Design the cover that keeps rain and grass off the flight controller on top of a drone.

- It sits on a flat deck, a hexagon 178 mm across its flats.
- The controller is 60 mm square and 40 mm high, at the deck's centre.
- The deck has four M2.5 threads at a radius of 81 mm, at 60, 120, 240 and 300 degrees from the nose.
- The outer screw heads stand on the deck from a radius of 84 mm outward, near 30, 90, 150 degrees and so on.
- The top may be at most 75 mm above the deck.
- It is taken off often for access, and knocked in transport.
- As light as practical, since it carries nothing.
- 300 a year, so tooling must be cheap.

A cover with no load, wanted 300 times a year, suits vacuum forming: one tool and thin sheet. I use 1 mm ABS, which is tough and forms easily. It draws down to about 0.75 mm in the wall and 0.85 mm in the flange.

The shape is a cap of a sphere of 79.5 mm radius, 61 mm high. The sphere's centre lies 18.5 mm below the deck, so the wall still leans in by about 14 degrees at its foot and comes off the tool freely. Over the controller's corners, 42 mm out, there is about 48 mm of height.

The rim is trimmed to a radius of 78.8 mm, inside the deck's outer screw heads. Only four ears, 8 mm wide, reach out to the threads. Each joins the rim with a 3.1 mm radius, so that a knock doesn't start a crack there.

The part in CadQuery (millimetres):

```python
"""Dome."""

from math import asin, cos, degrees, hypot, radians, sin
import cadquery as cq

SHEET = 1.5  # the deck's thickness, not the dome's
M25_CLEAR = 2.7
HEIGHT = 460
HUB_H = 28
HUB_Z = 369.5  # floor of the hollow hub under the deck, above the ground
DECK_Z = HUB_Z + HUB_H + SHEET  # the deck's upper face, above the ground; the dome is drawn with this face at z = 0
DOME_R = 79.5
DOME_WALL, DOME_FLANGE = 0.75, 0.85  # as formed from 1 mm sheet
DOME_RIM_R, DOME_BLEND = 78.8, 1
EAR_ANGLES = (60, 120, 240, 300)
EAR_AT, EAR_W, EAR_TIP, EAR_CORNER, EAR_BLEND = 81, 8, 84.5, 2, 3.1


def polar(r, angle, about=(0, 0)):
    return about[0] + r * cos(radians(angle)), about[1] + r * sin(radians(angle))


EAR_SCREWS = [polar(EAR_AT, a) for a in EAR_ANGLES]


def dome_curve(wall, flange=0):
    """Top, middle and end of a sphere's arc, and the end of its blend on the flange; wall = 0 is the dome's inside."""
    centre, r = HEIGHT - DECK_Z - DOME_R, DOME_R - DOME_WALL + wall
    blend = DOME_BLEND + DOME_WALL - wall
    angle = degrees(asin((flange + blend - centre) / (r + blend)))
    about = (0, centre)
    foot = (polar(r + blend, angle, about)[0], flange)
    return (0, centre + r), polar(r, (90 + angle) / 2, about), polar(r, angle, about), foot


def dome_section(reach=DOME_R + 10):
    """Half section of the domed sheet and its flange."""
    top, middle, end, foot = dome_curve(DOME_WALL, DOME_FLANGE)
    in_top, in_middle, in_end, in_foot = dome_curve(0)
    return (
        cq.Workplane("XZ")
        .moveTo(*in_top)
        .threePointArc(in_middle, in_end)
        .tangentArcPoint(in_foot, relative=False)
        .lineTo(reach, 0)
        .lineTo(reach, DOME_FLANGE)
        .lineTo(*foot)
        .tangentArcPoint(end, relative=False)
        .threePointArc(middle, top)
        .close()
    )


def dome_trim():
    trim = cq.Workplane("XY").circle(DOME_RIM_R).extrude(DOME_R)
    ear = (
        cq.Workplane("XY")
        .box(EAR_TIP, EAR_W, DOME_R, centered=(False, True, False))
        .edges("|Z")
        .fillet(EAR_CORNER)
    )
    for a in EAR_ANGLES:
        trim = trim.union(ear.rotate((0, 0, 0), (0, 0, 1), a))

    def inside_corner(edge):
        """A sharp corner between the rim and an ear, not the rim's seam on the x axis."""
        c = edge.Center()
        return abs(hypot(c.x, c.y) - DOME_RIM_R) < 0.01 and abs(c.y) > 1

    return trim.edges("|Z").filter(inside_corner).fillet(EAR_BLEND)


screw_holes = cq.Workplane("XY").pushPoints(EAR_SCREWS).circle(M25_CLEAR / 2).extrude(DOME_R, both=True)

result = (
    dome_section()
    .revolve(360, (0, 0, 0), (0, 1, 0))
    .intersect(dome_trim())
    .cut(screw_holes)
)
```
